In a small sprue gripper, a piston drives this plunger forward to shut two jaws. All depths are from the gripper's top face, with the piston back.

- Jaws: pivots at ±6.5 mm, depth 5.5. Their tails end in a 2 mm radius, centred 18.6 mm below the pivot and 0.9 mm outside it when the jaws are shut, and must be spread through 15°.
- Housing: a 13 mm guide hole, which coating and clamping may close by 0.07 mm. Above it is a fork 10.2 mm wide. Ledges at depth 25 end the stroke, after 11.5 mm. The reamer stops 0.5 mm short of them, and leaves the hole 12.8 mm wide there.
- Piston: M5 stud 6.5 mm long, face at depth 62. A loose guide ring, 9 mm in bore and 3 mm long, sits round its front and must be kept on.
- Return spring: 15.5 mm outside, 1.1 mm wire, its rear end at depth 60.5.
- Thrust: 121 N. Air ahead of the piston must escape past the plunger.
- Needed: 500 a year.

The tails rub on a narrow line under load, so the plunger is C45 steel, turned and milled, with its wedge induction hardened and ground.

The wedge slopes 22° a side. Over 11.5 mm it spreads each tail by 11.5 x tan 22° = 4.6 mm. A 15° swing needs 4.8 mm, and the tail's own drop toward the wedge supplies nearly all the rest.

The blade is 9.9 mm thick, to pass the 10.2 mm fork. Where its flats end they leave two shoulders, 11.5 mm short of the ledges, and these end the stroke. The blade is 12.6 mm across, and the plunger keeps that size for 0.5 mm behind the shoulders, to enter the 12.8 mm end of the hole.

The shank is ground to 12.88 mm. With the guide closed by 0.07 mm, 0.05 mm of play remains, for sliding and for the air. A flange 15.5 mm across and 1.5 mm thick seats the spring and traps the guide ring. An M5 thread 8.5 mm deep takes the piston's stud.

The model, in build123d:

```python
"""Nose. The wedge's faces look along x at the tails; the blade's flats run between the fork's cheeks, and their shoulders end the stroke."""

from collections import namedtuple
from math import cos, radians, sin, tan
from build123d import *

PITCH = {4: 0.7, 5: 0.8, 6: 1.0, 10: 1.5}
REAM_SHORT = 0.5
Spring = namedtuple("Spring", "outer wire coils free fitted")
JAW_T = 10
PIVOT_X = 6.5
PIVOT_Z = 5.5
JAW_SWING = 15
CAM_X, CAM_Z, CAM_R = 0.9, 18.6, 2  # the tail's round end, from the pivot
BORE_TOP = 38
NOSE_HOLE = 13
NOSE_HOLE_TOP = 25
RETURN_SPRING = Spring(15.5, 1.1, 5, 37, 22.5)
WEDGE, WEDGE_TIP, BLADE_T, BLADE_D = 22, 0.6, JAW_T - 0.1, 12.6
NOSE_PLAY = 0.12  # anodising and the holder's grip close the guide by up to 0.07; the spring's room breathes through the rest
NOSE_D, NOSE_FLANGE_D, NOSE_FLANGE_T, NOSE_TAP, NOSE_DRILL = NOSE_HOLE - NOSE_PLAY, 15.5, 1.5, 8.5, 11
PISTON_STROKE = 11.5  # to the nose's stop, where the empty jaws just shut
NOSE_SEAT = BORE_TOP + RETURN_SPRING.fitted
PISTON_TOP = NOSE_SEAT + NOSE_FLANGE_T


def swung(x, z, angle):
    """A point of the jaw after it has opened by the angle."""
    a = radians(angle)
    return x * cos(a) + z * sin(a), z * cos(a) - x * sin(a)


def wedge_apex(angle):
    """Where the wedge's faces would meet when it touches jaws that are open by the angle."""
    x, z = swung(CAM_X, -CAM_Z, angle)
    return z - PIVOT_Z + (PIVOT_X + x - CAM_R / cos(radians(WEDGE))) / tan(radians(WEDGE))


APEX = wedge_apex(JAW_SWING)
NOSE_TIP = APEX - WEDGE_TIP / 2 / tan(radians(WEDGE))
NOSE_SHOULDER = -NOSE_HOLE_TOP - PISTON_STROKE


def half_section(points):
    """A turned piece's outline (radius, z), in the XZ plane."""
    return Plane.XZ * Face(Wire.make_polygon([(r, z, 0) for r, z in points]))


def blind(d, thread, depth, z=0, way=-1):
    """Outline of a blind tapped hole, from the drill's point out to its mouth at z."""
    core = (d - PITCH[d]) / 2
    return [(0, z + way * (depth + core * tan(radians(31)))), (core, z + way * depth), (core, z + way * thread),
            (d / 2, z + way * thread), (d / 2, z)]


def nose_outline():
    """From the tip to the rim of the flange, which seats the spring; the blade is thinner than the shank, to reach the hole's end."""
    return [(BLADE_D / 2, NOSE_TIP), (BLADE_D / 2, NOSE_SHOULDER - REAM_SHORT), (NOSE_D / 2, NOSE_SHOULDER - 2 * REAM_SHORT), (NOSE_D / 2, -NOSE_SEAT),
            (NOSE_FLANGE_D / 2, -NOSE_SEAT), (NOSE_FLANGE_D / 2, -PISTON_TOP)]


half = (APEX + PISTON_TOP) * tan(radians(WEDGE))
with BuildPart() as nose:
    revolve(half_section([(0, NOSE_TIP), *nose_outline(), *blind(5, NOSE_TAP, NOSE_DRILL, -PISTON_TOP, 1)[::-1]]), Axis.Z)
    with BuildSketch(Plane.XZ):
        Polygon((0, APEX), (-half, -PISTON_TOP), (half, -PISTON_TOP), align=None)
    extrude(amount=NOSE_FLANGE_D, both=True, mode=Mode.INTERSECT)
    with Locations((0, 0, NOSE_SHOULDER)), GridLocations(0, BLADE_T + NOSE_D, 1, 2):
        Box(NOSE_D, NOSE_D, APEX - NOSE_SHOULDER, align=(Align.CENTER, Align.CENTER, Align.MIN), mode=Mode.SUBTRACT)

result = nose.part
```
